- Needed: the lower cover of an 80 mm air cylinder, which is also the piston's lower stop.
- Datum: the cap's outer face, which rests on a bore circlip 82 x 2.5. Heights go inward.
- Barrel: bore 82 mm up to 5.8, then a short step and a 15° lead-in that reaches 80 H8 at 8.7.
- Seal: O-ring 75 x 2.5 against the 80 mm bore.
- The piston must stop at 27, on metal, after squeezing a rubber ring 75 x 61 x 5 that the cap carries.
- Air enters through a 4 mm hole in the barrel wall, centred at 25. It must never be shut off. A groove 4 mm wide and 1.5 mm deep runs right across the piston's underside.
- Pressure up to 10 bar; indoor use, 5 to 60 °C.
- 1,500 a year.

Everything here is round, so the cap is turned from 6061-T6 bar. An 81.9 mm collar, 6 mm high, sits in the barrel's wider mouth and passes the load to the circlip. Above it the body is 79.9 mm, with the O-ring groove at 11 mm, clear of the lead-in.

The rubber ring stretches over a 62 mm seat that stands 4.2 mm above its shoulder. The rubber is 5 mm thick, so it is squeezed by 0.8 mm before the piston meets metal at 27 mm. The shoulder lies at 22.8 mm, just below the air hole. Air therefore enters the gap between the 75 mm rubber and the bore. When the piston is down, the groove in its underside takes the air on past the rubber and the seat into the pocket, so the cap needs no groove of its own.

A pocket 50 mm wide and 17 mm deep takes out about 90 g and leaves a 10 mm floor. Taken as a plain disc on its edge at 10 bar, that floor sees 1.24 × 1 × (40/10)² = 20 MPa.

CAD program (CadQuery, mm):

```python
"""End cap."""

import cadquery as cq

EDGE = 0.5  # broken edges and lead-ins
BORE = 80
SPIGOT_D = 79.9
COVER_GROOVE_D, COVER_GROOVE_W = 76, 3.4  # for O-ring 75 x 2.5
CAP_SEAT_D = 82
CAP_COLLAR = 6
CAP_L, CAP_GROOVE_Z, CAP_POCKET_D, CAP_POCKET = 27, 11, 50, 17
CUSHION_SEAT_D, CUSHION_SEAT = 62, 4.2  # the seat is the end stop, once the cushion is squeezed by 16 %


def half_section(points):
    return cq.Workplane("XZ").polyline([(d / 2, z) for d, z in points]).close()


def groove_section(groove, to_d):
    d, z, width = groove
    return half_section([(d, z), (to_d, z), (to_d, z + width), (d, z + width)])


CAP_SHOULDER = CAP_L - CUSHION_SEAT
CAP_OUTSIDE = [(CUSHION_SEAT_D - 2 * EDGE, CAP_L), (CUSHION_SEAT_D, CAP_L - EDGE), (CUSHION_SEAT_D, CAP_SHOULDER),
               (SPIGOT_D - 2, CAP_SHOULDER), (SPIGOT_D, CAP_SHOULDER - 2), (SPIGOT_D, CAP_COLLAR), (CAP_SEAT_D - 0.1 - 2 * EDGE, CAP_COLLAR),
               (CAP_SEAT_D - 0.1, CAP_COLLAR - EDGE), (CAP_SEAT_D - 0.1, EDGE), (CAP_SEAT_D - 0.1 - 2 * EDGE, 0)]
CAP_INSIDE = [(CAP_POCKET_D + 2 * EDGE, CAP_L), (CAP_POCKET_D, CAP_L - EDGE), (CAP_POCKET_D, CAP_L - CAP_POCKET)]
CAP_GROOVE = (COVER_GROOVE_D, CAP_GROOVE_Z, COVER_GROOVE_W)

cap = half_section([(0, CAP_L), *CAP_OUTSIDE, (0, 0)]).revolve(360, (0, 0), (0, 1))
pocket = half_section([(0, CAP_L), *CAP_INSIDE, (0, CAP_L - CAP_POCKET)]).revolve(360, (0, 0), (0, 1))
groove = groove_section(CAP_GROOVE, BORE).revolve(360, (0, 0), (0, 1))

result = cap.cut(pocket).cut(groove)
```
